This block carries the driven end of a lead screw and the ends of two guide rods in a syringe pump, 1,500 a year. With zero at its inner face (x, negative outward), the deck's front ridge (y) and its mounting face (z), the 10 mm rods enter at y 12 and 52, z 20.5, and the screw runs at y 34, z 16.5 in a 6 x 19 x 6 mm ball bearing that it pushes outward with 182 N, or 375 N at stall. Beyond the bearing sits a pulley 25 mm across, from x -10.5 to -25.5 on a shaft ending at x -26; its belt leaves downward and must be changeable from the outer end, M4 screws come up at x -15.5, y 10.5 and 56, and the block has 40 mm of length and y 0 to 65 to fit in.

Rods and screw must run parallel, so their bores belong in one solid piece, cut from one side. I mill it from 6061 bar, with both rod seats and the bearing seat opening on the inner face. It is anodised black, with the fits masked.

The bearing sits 2 mm deep against a ledge on its outer side, so thrust goes into solid metal; a circlip only keeps it from coming back out. The ledge is 1.5 mm thick, and at stall its shear is 375 / (π x 19 x 1.5) = 4.2 MPa.

Behind it I mill a room 32 mm wide, 33 mm high and 22.5 mm deep, open below for the belt and outward for changing it. The pulley has 3.5 mm on each side. A recess 2 mm deep takes a flush cover with two M2.5 screws. Corners of 5.5 mm radius let a stout cutter reach the bottom.

The rods bottom in bores 8 mm deep, and set screws from below lock them.

CAD program (build123d, mm):

```python
"""Bearing block."""

from math import radians, tan
from build123d import *

FRONT, BACK, EDGE_R, BREAK = 1, 63.5, 1.2, 0.6
LEFT_L = 32
LEFT_H = 43
RODS = (12, 52)
ROD_Z = 20.5
ROD_D = 10
ROD_IN = 8
SET_IN = 4
LEFT_BOLT = -15.5
BOLTS = (10.5, 56)
BOLT_TAP = 10.5
SCREW_Y = 34
SCREW_Z = 16.5
BEARING_D, BEARING_W, BEARING_BACK, BEARING_IN = 19, 6, 15, 2  # bearing 626
BEARING_SEAT = BEARING_D + 0.01
CLIP_D = 20
CLIP_T = 1
ROOM_W, ROOM_H, ROOM_L, ROOM_R = 32, 33, 22.5, 5.5  # the pulley's room in the bearing block, open to the left
LID_W = 52
LID_H = 38
LID_T = 2
LID_TAP = 5.5
LID_SCREWS = [(SCREW_Y + s * 20.5, 24) for s in (-1, 1)]
MIN = Align.MIN
MID = Align.CENTER
UP = (MID, MID, MIN)


def rounded(corners):
    """A polygon of (u, v, radius)."""
    with BuildSketch() as shape:
        Polygon(*[c[:2] for c in corners], align=None)
        for u, v, radius in corners:
            if radius:
                fillet(shape.vertices().sort_by_distance((u, v, 0))[0], radius)
    return shape.sketch


def turned(*profile):
    """A round body about z, from its (radius, z) outline."""
    with BuildPart() as body:
        with BuildSketch(Plane.XZ):
            Polygon(*profile, align=None)
        revolve(axis=Axis.Z)
    return body.part


def drilled(d, depth, tap=0, tap_depth=0):
    """A blind hole below z = 0, with the drill's point and its thread."""
    thread = [(tap / 2, 0), (tap / 2, -tap_depth), (d / 2, -tap_depth)] if tap else [(d / 2, 0)]
    return turned((0, 0), *thread, (d / 2, -depth), (0, -depth - d / 2 / tan(radians(59))))


def facing(at, normal):
    return Plane(at, z_dir=normal).location


def block_outline():
    return rounded([(y, z, EDGE_R) for y, z in ((FRONT, 0), (BACK, 0), (BACK, LEFT_H), (FRONT, LEFT_H))])


def end_block(outline, length, bolt_x, inner_break=BREAK):
    """The block before its bearing seat and pulley room are cut: the inner face at x = 0, the seats in which the rods bottom, their set screws, two screws from below."""
    way = 1 if length > 0 else -1
    with BuildPart() as block:
        with BuildSketch(Plane.YZ):
            add(outline)
        extrude(amount=length)
        for x, size in ((0, inner_break), (length, BREAK)):
            chamfer(block.edges().filter_by_position(Axis.X, x - 0.01, x + 0.01), size)
        with Locations(*[facing((0, y, ROD_Z), (-way, 0, 0)) for y in RODS]):
            Hole(ROD_D / 2, ROD_IN)
        with Locations(*[facing((way * SET_IN, y, 0), (0, 0, -1)) for y in RODS]):
            Hole(2, ROD_Z)
        with Locations(*[facing((bolt_x, y, 0), (0, 0, -1)) for y in BOLTS]):
            add(drilled(3.3, BOLT_TAP + 2, 4, BOLT_TAP), mode=Mode.SUBTRACT)
    return block.part


def arch(wide, high, radius, low=0):
    """In y and z, about the lead screw."""
    left, right = SCREW_Y - wide / 2, SCREW_Y + wide / 2
    return rounded([(left, low, 0), (right, low, 0), (right, high, radius), (left, high, radius)])


with BuildPart() as block:
    add(end_block(block_outline(), -LEFT_L, LEFT_BOLT))
    for wide, high, deep in ((LID_W, LID_H, LID_T), (ROOM_W, ROOM_H, ROOM_L)):
        with BuildSketch(Plane.YZ.offset(-LEFT_L)):
            add(arch(wide, high, ROOM_R))
        extrude(amount=deep, mode=Mode.SUBTRACT)
    with Locations(facing((0, SCREW_Y, SCREW_Z), (1, 0, 0))):
        CounterBoreHole(BEARING_BACK / 2, BEARING_SEAT / 2, BEARING_IN + BEARING_W, LEFT_L)
    with Locations(facing((-BEARING_IN, SCREW_Y, SCREW_Z), (1, 0, 0))):
        Cylinder(CLIP_D / 2, CLIP_T + 0.1, align=UP, mode=Mode.SUBTRACT)
    with Locations(*[facing((LID_T - LEFT_L, y, z), (-1, 0, 0)) for y, z in LID_SCREWS]):
        add(drilled(2.05, LID_TAP + 1.5, 2.5, LID_TAP), mode=Mode.SUBTRACT)

result = block.part
```
